- One sheet of the toothed inner core of a motor stator. 158 sheets make a stack 55.3 mm high, so 15.8 million are needed a year.
- Datum: the motor's axis. Twelve teeth, 30° apart.
- A magnet rotor 28.2 across turns inside, with an air gap of 0.4 mm.
- Wound bobbins slide onto the teeth from outside. Their windows are 4.5 wide, and their inner faces must stop at radius 15.45.
- A yoke ring then closes over the teeth. Its bore is 50, with twelve notches 4.44 wide that reach radius 25.52.
- The field alternates at up to 417 Hz. Peak torque is 3.82 N m over the whole stack.

At 417 Hz eddy currents matter, so the sheet is 0.35 mm electrical steel, coated to insulate it from the next. At almost 16 million a year it is stamped in a progressive die.

The bore is 29, for the 0.4 mm gap. Thin bridges join the teeth there and make the star one piece that can be stacked and wound from outside. They also short some of the magnets' flux, so they are only 0.35 wide, as narrow as the die cuts.

Each tooth is 4.4 wide, 0.1 less than the bobbin's window. Its foot widens to 5.4 up to radius 15.4, and that step stops the bobbin. The tips end at 25.5 and stand 0.5 mm deep in the yoke's notches, which key the star against torque with 0.02 mm a side for varnish. The punched corners are R0.25, except where a tooth's flank meets the step of its foot: that corner is left sharp.

The model, in build123d:

```python
"""Star lamination. Thin bridges tie the teeth together and close the bore."""

import math
from build123d import *

SLOTS = 12
SHEET = 0.35
STATOR_BORE = 29
TOOTH_W, TOOTH_TIP, SHOE_W, SHOE_TOP, BRIDGE = 4.4, 25.5, 5.4, 15.4, SHEET  # the bridges short the magnets, so they are as narrow as a die cuts them
PUNCH_R = 0.25  # corner of the punches


def star_outline():
    with BuildSketch() as sketch:
        Circle(STATOR_BORE / 2 + BRIDGE)
        with PolarLocations(0, SLOTS):
            Rectangle(SHOE_TOP, SHOE_W, align=(Align.MIN, Align.CENTER))
            Rectangle(TOOTH_TIP, TOOTH_W, align=(Align.MIN, Align.CENTER))
        fillet([v for v in sketch.vertices() if math.hypot(v.X, v.Y) > SHOE_TOP + 0.2 or math.hypot(v.X, v.Y) < SHOE_TOP], PUNCH_R)
    return sketch.sketch


with BuildPart() as lamination:
    extrude(star_outline(), amount=SHEET)
    Hole(STATOR_BORE / 2)

result = lamination.part
```
